Two of these per clutch, 120,000 a year, bring current from a coil to a plug. Take the coil former's underside as datum, with its block standing 2.1 mm below it. The terminal is held in that block, 39.8 mm from the clutch's axis. A bought receptacle for 4.8 x 0.8 mm tabs slides on radially from outside; the tab's middle must lie 7.35 mm below the datum and its tip 53.3 mm from the axis. The coil's 0.88 mm wire comes down parallel to the held end, 4 mm to one side of the terminal's middle, and is to be joined to it before plastic is moulded round both. The neighbouring terminal is 9.5 mm away. Current is at most 2.8 A, in damp air at 60 °C.

The current is small: 2.8 A through 4.8 x 0.76 mm is under 0.8 A/mm². The receptacle sets the shape, and the wire joint the rest. I stamp it from 0.76 mm C260 brass, which bends and solders well, and tin it against damp.

The strip runs straight down from the block and turns through 90° into the tab. The inner bend radius is one thickness, so the brass doesn't crack. The tip is chamfered by 1 mm to lead into the receptacle.

For the wire a tang stands out from one edge, 2.6 mm long and 1.6 high, long enough for two wraps and solder. It lies 1.4 mm below the block and 1.1 mm clear of the bend, so it stays flat and can be reached. As it points sideways, both terminals are the same piece, each with its tang towards its own wire.

The model, in FreeCAD:

```python
"""Terminal. x is measured outward from the clutch's axis; the coil former's underside lies at z = FLOOR_Z, and z points up."""

import math

import FreeCAD as App
import Part
from FreeCAD import Vector

FLOOR_Z = 15.7
SOCKET_H = 10.5
ROOF_Z = 3.1
BLADE_W = 4.8
BLADE_T = 0.76
BLADE_L = 13.5
BLADE_TIP = 1
TAIL_X, TANG_Z, TANG_L, TANG_H = 39.8, 11.4, 2.6, 1.6  # the wire is wrapped twice on the terminal's tang
BLADE_Z = ROOF_Z + SOCKET_H / 2


def section(x, top, low, end, radius, thickness):
    """The cut through a bent sheet, in the XZ plane."""
    cx, cz = x + radius, low + radius
    inner = radius - thickness

    def bend(r):
        d = r * math.sqrt(0.5)
        return Part.Arc(Vector(cx - r, 0, cz), Vector(cx - d, 0, cz - d), Vector(cx, 0, cz - r)).toShape()

    outside = Part.makePolygon([Vector(cx, 0, low), Vector(end, 0, low),
                                Vector(end, 0, low + thickness), Vector(cx, 0, cz - inner)])
    tail = Part.makePolygon([Vector(cx - inner, 0, cz), Vector(x + thickness, 0, top),
                             Vector(x, 0, top), Vector(x, 0, cz)])
    return Part.Face(Part.Wire(outside.Edges + [bend(inner)] + tail.Edges + [bend(radius)]))


low = BLADE_Z - BLADE_T / 2
tip_x = TAIL_X + BLADE_L
profile = section(TAIL_X - BLADE_T / 2, FLOOR_Z, low, tip_x, 2 * BLADE_T, BLADE_T)
terminal = profile.translated(Vector(0, -BLADE_W / 2, 0)).extrude(Vector(0, BLADE_W, 0))

tip_edges = [e for e in terminal.Edges
             if abs(e.CenterOfMass.x - tip_x) < 1e-5
             and abs(abs(e.CenterOfMass.y) - BLADE_W / 2) < 1e-5]
terminal = terminal.makeChamfer(BLADE_TIP, tip_edges)

tang = Part.makeBox(BLADE_T, TANG_L, TANG_H,
                    Vector(TAIL_X - BLADE_T / 2, -BLADE_W / 2 - TANG_L, TANG_Z - TANG_H / 2))

result = terminal.fuse(tang).removeSplitter()
Part.show(result)
```
